A carrier on top of six battery cells must guide the busbars and keep live metal apart. Millimetres from the middle of the cells' tops: x along the row, y rearward, z up.

Cells: pitch 74.5; poles at y ±61.5 with 24 mm collars; vents 16 x 26 at y 0, to stay open; sensors 6 x 12 at x -162.3, -13.3, 135.8.
End plates: M4 threads at x ±229.6, y -41.5 and 0.
Five busbars, 40 wide, z 2.6 to 9.6, bridge the cell joints, alternately front and rear.
End tabs: M8 flange nuts, 13 across flats, below z 12.6 at x ±229.6, y 61.5, bolted from above.
Minus lead: 25 x 3.42 along y 26, underside z 15.6; it passes the plus tab on the right.
Seven sense wires leave the bars towards y 0: in front at x -129, 20 and 169, at the rear at x -196.3, -54.5, 94.5 and 196.3. Two supply leads leave the end tabs at x ±172.8, the right one through a fuse, 7 x 32, that is glued to the carrier. All join a bundle at y -27.

19.2 V, up to 52 °C, flame retardant. 30,000 a year.

So many small seats and barriers in one insulating piece call for injection moulding. I use PC-ABS V0, with a base plate 2 mm thick.

The base has holes of 28 round the poles, 2 clear of their collars, and slots 1 mm larger all round than the vents, so gas gets out freely. Windows leave room for the three sensors.

Each row of busbars lies in a channel 41.5 wide, which gives a 40 mm bar 0.75 on each side. The walls rise to 11, above the bars' highest point at 9.6, and cross walls part neighbours in a row. Nine notches let the sense wires and the two supply leads out, and seven bridges hold their bundle by cable ties.

The M8 nuts sit in hexagons of 13.35 across, so they can't turn while the bolts are tightened from above. Three saddles carry the minus lead at its height. Where it passes the plus tab, a wall stands 2 mm higher than the lead.

The model, in build123d:

```python
"""Busbar carrier."""

from math import radians, sin
from build123d import *

SIDES = (-1, 1)
RIGHT = (1, 0, 0)
REAR = (0, 1, 0)
UP = (0, 0, 1)
DOWN = (0, 0, -1)
HEXAGONS = {6: (10, 4), 8: (13, 5.3)}  # ISO 4017: across flats, head
FLANGE_NUT_H = 8
NUT_CONE_H = 2.3
STEP_R = 1
MOULDED_R = 0.5
SHARP = sin(radians(20))
CELL_L, CELL_T, CELL_H, POLE_PITCH, POLE_D, POLE_H = 173.9, 71.7, 204.6, 123, 16, 2.6  # prismatic 280 format
CELL_COUNT = 6
CELL_VENT = (16, 26)
CELL_GAP = 2.8
FILM_T = 0.5
CELL_PITCH = CELL_T + CELL_GAP
CELL_X = [(k - (CELL_COUNT - 1) / 2) * CELL_PITCH for k in range(CELL_COUNT)]
GAP_X = [x + CELL_PITCH / 2 for x in CELL_X[:-1]]
CELL_Y, CELL_Z = 94, 20
CELL_TOP = CELL_Z + CELL_H
ROW_END = CELL_X[-1] + CELL_T / 2
PLATE_GRID = (41.5, 40)
PLATE_L = CELL_L + 2 * FILM_T
PLATE_FACE = ROW_END + FILM_T
SCREW_LINE = 7
PLATE_X = PLATE_FACE + SCREW_LINE
BUSBAR_T = 3.04
TAB_RISE = 10
POLE_TOP = CELL_TOP + POLE_H
BUSBARS = [(x, CELL_Y + SIDES[k % 2] * POLE_PITCH / 2) for k, x in enumerate(GAP_X)]
SEAT_Z = POLE_TOP + TAB_RISE
CARRIER_T, CARRIER_RIB_T, CARRIER_RIB_H, CHANNEL_W, CARRIER_END, CARRIER_HOLE = 2, 1.5, 11, 43, PLATE_X + 11, 5
CARRIER_SCREW_Y = (-PLATE_GRID[0], 0)
CARRIER_SCREWS = [(side * PLATE_X, y) for side in SIDES for y in CARRIER_SCREW_Y]
TRUNK_Y, TIE_X, TIE_BRIDGE = -27, [-ROW_END + 4, *GAP_X, ROW_END - 4], (12, 4, 5.5)
NUT_SEAT_WALL, NUT_PLAY, NUT_LEDGE, TAP_NOTCH = 2.1, 0.35, 0.7, 12
TAP_OFFSET = 20
END_TAP_X = CELL_X[-1] + 10
TAPS = [(-END_TAP_X, 1), *[(x + TAP_OFFSET, SIDES[k % 2]) for k, x in enumerate(GAP_X)], (END_TAP_X, 1)]  # x, row
SUPPLY_X = CELL_X[-1] - 13.5
SENSED_CELLS, SENSOR_SIZE = (0, 2, 4), (6, 12, 4)
CELL_SENSORS = [CELL_X[k] + 24 for k in SENSED_CELLS]
BAR_W = 25
BAR_T = 3.42
LEAD_Z, LEAD_Y = SEAT_Z + BUSBAR_T, CELL_Y + 26


def seat(at, way):
    """The plane through a point that faces one way."""
    return Plane(at, x_dir=REAR if way[0] else RIGHT, z_dir=way)


def oblong(w, h, r=0):
    with BuildSketch(mode=Mode.PRIVATE) as outline:
        RectangleRounded(w, h, r) if r else Rectangle(w, h)
    return outline.sketch


def drafted(outline, plane, depth, angle=0, end_r=0):
    """An outline, laid on a plane and extruded; it narrows by the angle, and the edges of its far end are rounded."""
    with BuildPart(mode=Mode.PRIVATE) as feature:
        extrude(outline, depth, dir=UP)
        if angle:
            draft(feature.faces().sort_by(Axis.Z)[1:-1], Plane.XY, angle)
        if end_r:
            fillet(feature.faces().sort_by(Axis.Z)[-1].edges(), end_r)
    return plane.location * feature.solid()


def pad(at, way, w, h, depth, r=0, draft=0, end_r=0):
    return drafted(oblong(w, h, r), seat(at, way), depth, draft, end_r)


def corners(part, hollow=True, among=None):
    """The sharp edges of a piece: its inside corners, or its outside ones."""
    sides = {edge: [] for edge in among or part.edges()}
    for face in part.faces():
        for edge in face.edges():
            if edge in sides:
                sides[edge].append((face.normal_at(edge @ 0.5), edge % 0.5))
    turns = {edge: faces[0][0].cross(faces[-1][0]).dot(faces[0][1]) for edge, faces in sides.items()}
    return ShapeList(edge for edge in part.edges() if (-1 if hollow else 1) * turns.get(edge, 0) > SHARP)


def hexagon(across_flats):
    with BuildSketch(mode=Mode.PRIVATE) as outline:
        RegularPolygon(across_flats / 2, 6, major_radius=False)
    return outline.sketch


def tie_windows():
    long, wide, high = TIE_BRIDGE
    return [pad((x, TRUNK_Y, 0), UP, long - 2 * CARRIER_T, wide + 4, high - CARRIER_RIB_T, draft=3) for x in TIE_X]


seat_h, lead_h = SEAT_Z - NUT_CONE_H - CELL_TOP, LEAD_Z - CELL_TOP
nut, nuts = HEXAGONS[8][0], [(side * PLATE_X, POLE_PITCH / 2) for side in SIDES]
wall = lambda x, y, w, d, h: pad((x, y, CARRIER_T), UP, w, d, h - CARRIER_T, draft=0.75)
with BuildPart() as carrier:
    with BuildSketch():
        RectangleRounded(2 * CARRIER_END, PLATE_L, 4)
        with GridLocations(CELL_PITCH, POLE_PITCH, CELL_COUNT, 2):
            Circle(POLE_D / 2 + 6, mode=Mode.SUBTRACT)
        with GridLocations(CELL_PITCH, 0, CELL_COUNT, 1):
            SlotOverall(CELL_VENT[1] + 2, CELL_VENT[0] + 2, rotation=90, mode=Mode.SUBTRACT)
        with Locations(*[(x, 0) for x in CELL_SENSORS]):
            RectangleRounded(SENSOR_SIZE[0] + 2, SENSOR_SIZE[1] + 2, 2, mode=Mode.SUBTRACT)
        with Locations(*CARRIER_SCREWS):
            Circle(CARRIER_HOLE / 2, mode=Mode.SUBTRACT)
    extrude(amount=CARRIER_T)
    # a channel for each row of busbars with a barrier between neighbours, saddles for the minus lead, and a barrier where it passes the plus tab
    add([wall(0, row * POLE_PITCH / 2 + side * CHANNEL_W / 2, 2 * ROW_END, CARRIER_RIB_T, CARRIER_RIB_H) for row in SIDES for side in SIDES])
    add([wall(x, CELL_Y - y, CARRIER_RIB_T, CHANNEL_W, CARRIER_RIB_H) for x, y in BUSBARS])
    add([wall(x, LEAD_Y - CELL_Y - 3.5, CARRIER_T, BAR_W, lead_h + BAR_T) for x in GAP_X[::2]])
    add(wall(ROW_END, (POLE_PITCH - CHANNEL_W) / 2, 2 * (CARRIER_END - CARRIER_T - ROW_END), CARRIER_RIB_T, lead_h + BAR_T + 2))
    # seats for the terminal nuts, and bridges for the cable ties
    add([drafted(hexagon(nut + 2 * NUT_SEAT_WALL), seat((x, y, CARRIER_T), UP), seat_h - CARRIER_T, 0.5) for x, y in nuts])
    add([wall(x, TRUNK_Y, *TIE_BRIDGE) for x in TIE_X])
    fillet(corners(carrier.part).filter_by_position(Axis.Z, 0, CARRIER_RIB_H - 1), MOULDED_R)
    for across, depth, r in ((nut + NUT_PLAY, FLANGE_NUT_H - NUT_CONE_H, 0), (nut - 2 * NUT_LEDGE, seat_h - CARRIER_T, MOULDED_R)):
        add([drafted(hexagon(across), seat((x, y, seat_h), DOWN), depth, 1, r) for x, y in nuts], mode=Mode.SUBTRACT)
    add([pad((x, row * (POLE_PITCH - CHANNEL_W) / 2, CARRIER_RIB_H), DOWN, TAP_NOTCH, 5, CARRIER_RIB_H - 2 * CARRIER_T, 0, 5, STEP_R)
         for x, row in (*TAPS, (-SUPPLY_X, 1), (SUPPLY_X, 1))], mode=Mode.SUBTRACT)
    add([pad((x, LEAD_Y - CELL_Y + 1, lead_h + BAR_T), DOWN, 5, BAR_W + 3, BAR_T, draft=3) for x in GAP_X[::2]] + tie_windows(), mode=Mode.SUBTRACT)

result = carrier.part
```
